The broad rear leaf of a prop ice pick, one a year, is fixed on top of the blade's heel, 31 above the table when the pick lies folded. The seat there is a flat edge 10 long and 3 thick with a square peg, 3 x 3 and 3 high, whose middle is 4 from the seat's rear end; the leaf points away from the blade, turned 21 degrees out of its line, and may reach 55 from the peg without touching the table. It is handled by visitors but never cuts anything, and should look like light forged metal once sprayed.

The leaf curves in one direction and tapers in the other, and has to take paint well. A resin print does that without tooling; its supports go under the arch, where they don't show.

It is 3 mm thick and 48 long from the peg. From a flat seat it arches down by about 27 mm, so the tip stays some 4 mm above the table. In plan it swells to 16 mm and narrows to a blunt end 2.4 wide. An oval opening of 20 x 6 lightens the look.

The hole for the peg is round, 4.5 across. The square peg's diagonal is 4.24, so the leaf can be turned to its 21 degrees before the glue sets, and the gaps beside the flats hold glue.

The part in CadQuery (millimetres):

```python
"""Pick adze. A pierced leaf that arches down from the blade's heel."""

import cadquery as cq

ADZE_L = 48
ADZE_T = 3

# the space under the arch
under = (
    cq.Workplane("XZ")
    .moveTo(-6, 0)
    .lineTo(4.5, 0)
    .spline(
        [(25, -11.5), (ADZE_L + 0.5, -27.5)],
        tangents=[(1, -0.45), (1, -0.8)],
        includeCurrent=True,
    )
    .lineTo(ADZE_L + 0.5, -45)
    .lineTo(-6, -45)
    .close()
    .val()
)

# the leaf seen from above, with its eye and its slot
leaf = (
    cq.Workplane("XY")
    .moveTo(-1, 4)
    .threePointArc((23, 8), (ADZE_L, 1.2))
    .lineTo(ADZE_L, -1.2)
    .threePointArc((23, -8), (-1, -4))
    .threePointArc((-4.5, 0), (-1, 4))
    .close()
    .moveTo(0, 0)
    .circle(4.5 / 2)
    .moveTo(34, 0)
    .ellipse(10, 3)
    .extrude(40, both=True)
)

adze = (
    cq.Workplane("XZ")
    .add(under)
    .toPending()
    .offset2D(ADZE_T)
    .extrude(10, both=True)
    .cut(cq.Workplane("XZ").add(under).toPending().extrude(12, both=True))
    .intersect(leaf)
)

result = adze
```
